The motor that lifts a toy robot's arm works through a worm wheel, this intermediate gear and a shoulder gear, and the intermediate one is wanted here, 60,000 a year. It turns on a fixed 2 mm steel pin in a space 7.4 mm long, driven by a nylon pinion (module 0.5, 10 teeth, shift +0.3) 12 mm away, and drives a nylon gear (module 0.7, 36 teeth, shift −0.3, 3.9 mm wide) 16.1 mm away. A clutch behind the shoulder gear slips at 0.38 N m at most; the gears are greased once and never serviced.

The distances fix the teeth. At module 0.5, 12 mm needs 48 teeth in all, so the wheel has 38. At module 0.7, 16.1 mm needs 46, so the pinion has 10. The two steps give 3.8 and 3.6.

I mould both as one piece in acetal, which runs well on steel and against the nylon neighbours without constant oiling.

The pinion is the weak point. The clutch limits its tooth force to 0.38/0.0126 = 30 N. Over 3.9 mm of width and module 0.7 that is 11 MPa, and with a form factor near 3 about 33 MPa at the root. So the roots are rounded, and the profile is shifted by +0.3, which thickens the teeth and reduces undercut. The wheel gets −0.3 to match its partner.

The wheel is 2.4 mm wide, enough for its lighter load; the pinion is 4.6 mm, wider than its mate. Together they leave 0.4 mm end play. The bore is 2.12 mm.

CAD program (CadQuery, mm):

```python
"""Arm gear."""

import math
import cadquery as cq

MODULE, LAST_MODULE, SHIFT, BACKLASH = 0.5, 0.7, 0.3, 0.1
PIN_D = 2
RUNNING = 0.12
ARM_GEARS = [(40, -2.8, 1.1, 10, -10.7, -2.8), (38, -10.9, -8.5, 10, -8.5, -3.9)]


def sin(degrees):
    return math.sin(math.radians(degrees))


def cos(degrees):
    return math.cos(math.radians(degrees))


def polar(r, degrees):
    return r * cos(degrees), r * sin(degrees)


def pitch_radius(teeth, module=MODULE):
    return module * teeth / 2


def toothed(teeth, shift, z0, z1, module=MODULE):
    """Involute teeth of 20 degrees, one of them on +X. Those of the last stages have rounded roots."""
    pitch, blend = pitch_radius(teeth, module), 0.2 if module == LAST_MODULE else 0
    base, root, tip = pitch * cos(20), pitch + module * (shift - 1.25), pitch + module * (shift + 1)
    thickness = module * (math.pi / 2 + 2 * shift * math.tan(math.radians(20))) - BACKLASH / 2
    foot = root + blend
    start = base if base > foot + 0.02 else foot
    middle = (start + tip) / 2

    def involute(r):
        a = math.acos(min(base / r, 1))
        return math.degrees(math.tan(a) - a)

    def half(r):
        return math.degrees(thickness / 2 / pitch) + involute(pitch) - involute(r)

    def at(tooth, r, side, wider=0):
        return polar(r, 360 * tooth / teeth + side * (half(max(r, foot)) + math.degrees(wider / r)))

    outline = cq.Workplane("XY", origin=(0, 0, z0)).moveTo(*at(0, root, -1, blend))
    for k in range(teeth):
        if k > 0:
            outline = outline.lineTo(*at(k, root, -1, blend))
        if blend:
            outline = outline.threePointArc(at(k, root + 0.3 * blend, -1, 0.3 * blend), at(k, foot, -1))
        if start > foot:
            outline = outline.lineTo(*at(k, start, -1))
        outline = (
            outline.threePointArc(at(k, middle, -1), at(k, tip, -1))
            .lineTo(*at(k, tip, 1))
            .threePointArc(at(k, middle, 1), at(k, start, 1))
        )
        if start > foot:
            outline = outline.lineTo(*at(k, foot, 1))
        if blend:
            outline = outline.threePointArc(at(k, root + 0.3 * blend, 1, 0.3 * blend), at(k, root, 1, blend))
    return outline.close().extrude(z1 - z0)


def cluster(wheel, wheel_from, wheel_to, pinion, pinion_from, pinion_to, shift=-SHIFT):
    return (
        toothed(wheel, shift, wheel_from, wheel_to)
        .union(toothed(pinion, SHIFT, pinion_from, pinion_to, LAST_MODULE))
        .faces(">Z")
        .workplane(origin=(0, 0, 0))
        .hole(PIN_D + RUNNING)
    )


def make_arm_gear():
    return cluster(*ARM_GEARS[1])


result = make_arm_gear()
```
